The part is the upright on the opening side of a panelled left-hand cabinet door, 877 high and 26 thick. Sizes are in mm from mid-height, free edge and front face.

Two rails meet it 70 in. Their tenons are 9.8 thick, 30 long, 13 back, 375.5–418.5 above and below. Between them a wooden panel 9.5 thick, also 13 back, enters the upright by 9. It must stay loose, with 3 more to swell, and ends 375 above and below.

Handle screws, 3.5 x 45 countersunk, come from inside, 35 in, 245.5 and 373.5 above. Catch strikes, 1.2 thick, lie on the inner face 417 above and 405 below, with 2.5 x 12 screws 15.5 and 35.5 in.

The door turns on a pin 387 from its free edge and 2 in front. In damp weather the next door is only 0.9 away. We need 120 a year, in dark wood without stain.

A loose panel needs a groove and not a rebate: 10 mm wide for the 9.5 mm panel, and 12 deep, so that 3 mm stay free behind its edge. Lips of 8 mm remain on both sides. The mortises lie in the same plane and have the same width, so one cutter does both; they go on to 31 mm for the tenons.

The stile is walnut, 70 x 26 mm, which needs no stain. Its free edge leans back by 1.5 mm. Left square, its back corner would swing about 1 mm beyond the front edge and touch the next door in damp weather.

Both handle holes are 4 mm and countersunk from inside. The upper one passes just 2 mm from the bottom of a mortise, which I accept because the screw runs through it freely and does not wedge the wood. Strike pilots are 1.8 mm, 11.8 deep.

CAD program (OpenSCAD, mm):

```openscad
// Lower left stile.

$fn = 96;

FOOT_H = 30;  // room under the base rails
BASE_H = 35;
BOARD = 26;  // thickness of shelves, floor, top and doors
SHELVES = 5;
SHELF_PITCH = 289;
EASE = 1.5;  // on the long edges of frames and the front edges of shelves
GROOVE = 10;
GROOVE_D = 12;
MORTISE_D = 31;
BITE = 0.8;  // a mortise's round ends close in on the tenon's corners, and so place the rail
SHOULDER = 20;
GAP = 2;
STILE_W = 70;
PANEL_RAIL_W = 75;
MEET = 4;  // gap between the doors of a pair, of which damp takes 3
LEAD = 1.5;  // the bevel that lets one door pass the other
HANDLE_HOLES = 128;
HANDLE_FROM_END = 65;
CATCH_X = 27;
PLATE_T = 1.2;
STRIKE_HOLES = 20;
STRIKE_Z = 9.5;
STRIKE_BIAS = 0.5;  // toward the hinge, as the door's arc and damp both carry the spear the other way
HANDLE_SCREW = [3.5, 45, 2.5];
CATCH_SCREW = [2.5, 12, 1.8];  // pan head
CLEAR = 0.5;  // a clearance hole over its screw
SIDES = [-1, 1];
SILL = FOOT_H + BASE_H;
LEVELS = [for (k = [0 : SHELVES]) SILL + k * SHELF_PITCH];  // undersides of floor and shelves
MIDDLE = LEVELS[3];
BEVELLED = [[LEAD + EASE, BOARD], [LEAD, BOARD - EASE], [0, EASE], [EASE, 0]];  // the free edge of a free stile's section
SPLIT = MIDDLE + BOARD / 2;
LOWER_H = SPLIT - SILL - 1.5 * GAP;
PANEL_H = LOWER_H - 2 * PANEL_RAIL_W;
STRIKE_X = CATCH_X - MEET / 2 + STRIKE_BIAS;  // from a door's free edge
eps = 0.01;

function pilot_depth(screw, through) = screw[1] - through + 1;

// The upright mortise for a tenon from z0 to z1, or a groove, in the stile's inner edge.
module slot_tool(z0, z1, depth) {
    hull()
        for (e = SIDES)
            translate([STILE_W - depth, BOARD / 2, (z0 + z1) / 2 + e * (abs(z1 - z0) / 2 - BITE)])
                rotate([0, 90, 0])
                    cylinder(h = depth + eps, d = GROOVE);
}

module section() {
    hull() {
        polygon(BEVELLED);
        for (y = [EASE, BOARD - EASE])
            translate([STILE_W - EASE, y]) circle(r = EASE);
    }
}

module stile() {
    inside = PANEL_H / 2 + GROOVE_D;
    difference() {
        linear_extrude(height = LOWER_H, center = true) section();
        slot_tool(-inside - GROOVE, inside + GROOVE, GROOVE_D);
        for (e = SIDES)
            slot_tool(e * inside, e * (LOWER_H / 2 - SHOULDER), MORTISE_D);
    }
}

// Along a free stile: its two strikes, and its two handle screws. Left stiles stand upside down.
function fittings(side) =
    let (
        half = LOWER_H / 2,
        near = STRIKE_Z + (BOARD - GAP) / 2,
        far = STRIKE_Z - GAP + BOARD
    )
    [
        [side * (half - near), side * (far - half)],
        [for (k = [0, 1]) side * (half - HANDLE_FROM_END - k * HANDLE_HOLES)]
    ];

// Stands a tool on the front face, pointing into the stile.
module from_front(x, z) {
    translate([x, BOARD, z]) rotate([90, 0, 0]) children();
}

module hole(d, depth) {
    translate([0, 0, -eps]) cylinder(h = depth + eps, d = d);
}

// A through hole with a 90 degree countersink.
module csk_hole(d, csk_d) {
    hole(d, BOARD + eps);
    translate([0, 0, -eps])
        cylinder(h = csk_d / 2 + eps, r1 = csk_d / 2 + eps, r2 = 0);
}

side = -1;

strikes = fittings(side)[0];
handle = fittings(side)[1];

difference() {
    stile();
    for (z = strikes, e = SIDES)
        from_front(STRIKE_X + e * STRIKE_HOLES / 2, z)
            hole(CATCH_SCREW[2], pilot_depth(CATCH_SCREW, PLATE_T));
    for (z = handle)
        from_front(STILE_W / 2, z)
            csk_hole(HANDLE_SCREW[0] + CLEAR, 2 * HANDLE_SCREW[0]);
}
```
